A pool cleaner sucks dirt through a slot in its flat underside, which runs 14 mm above the pool floor. Behind the slot it needs a skirt, so that water is drawn from ahead and not from the rear.

- Datum: middle of the row of fixing holes; x across, y rearward, z up from the underside.
- Fixing holes for 3.5 mm screws at x -92, -32, 32 and 92.
- Two bars, 84 x 10 x 3, clamp the skirt from below, centred on x -62 and 62.
- The slot is 160 wide and ends at y -16.6. A rubber flap starts at y 22.5. The underside is flat over 275 of width.
- The lower edge should run 3 to 5 mm above the pool floor and give way to stones and steps.
- Water passes at about 1 m/s, with sand and chlorine.
- Yearly need: 40,000.

The edge has to bend over a stone and spring back, so the whole strip is moulded in TPE. Its flat back is the parting face, which keeps the tool simple.

The strip is 230 long, 35 beyond the slot at each end, and 16 wide. The bars clamp a base 2 thick against the underside. From its front edge a lip hangs down to 10 below the underside, which leaves 4 above the pool floor. The lip is 2.2 thick at its root and tapers to about 1.6, so it comes out of the mould easily.

I set the lip's rear face 5.5 ahead of the screw line. The bars reach 5, so they clamp flat without pinching it. Four 3.9 holes clear the screws.

CAD program (OpenSCAD, mm):

```openscad
// Skirt behind the inlet

$fn = 96;

DRAFT = 1;
MEDIUM = [3.5, 2.8, 3.9, 7.6];
CLEAR = 2;
STRIP = [230, 16, 10];
STRIP_BARS = [62, -62];
BAR_SCREWS = [-30, 30];
STRIP_SCREWS = [for (x = STRIP_BARS, u = BAR_SCREWS) x + u];

plate = 2;
corner = 2;
rib = [STRIP[0] - 2, 2.2];
rib_y = 1.4 - STRIP[1] / 2;
rib_draft = 2;
eps = 0.01;

// A rounded plate that has its full size at z = 0 and narrows downward
module drafted_plate(size, r, high, draft) {
    hull()
        for (x = [-1, 1], y = [-1, 1])
            translate([x * (size[0] / 2 - r), y * (size[1] / 2 - r), -high])
                cylinder(h = high, r1 = r - high * tan(draft), r2 = r);
}

// A rectangular rib that has its full size at z = 0 and narrows downward
module drafted_rib(size, high, draft) {
    inset = 2 * high * tan(draft);
    mirror([0, 0, 1])
        linear_extrude(height = high, scale = [1 - inset / size[0], 1 - inset / size[1]])
            square(size, center = true);
}

module floor_strip() {
    difference() {
        union() {
            drafted_plate([STRIP[0], STRIP[1]], corner, plate, DRAFT);
            translate([0, rib_y, -plate])
                drafted_rib(rib, STRIP[2] - plate, rib_draft);
        }
        for (x = STRIP_SCREWS)
            translate([x, 0, -plate - eps])
                cylinder(h = plate + 2 * eps, d = MEDIUM[CLEAR]);
    }
}

floor_strip();
```
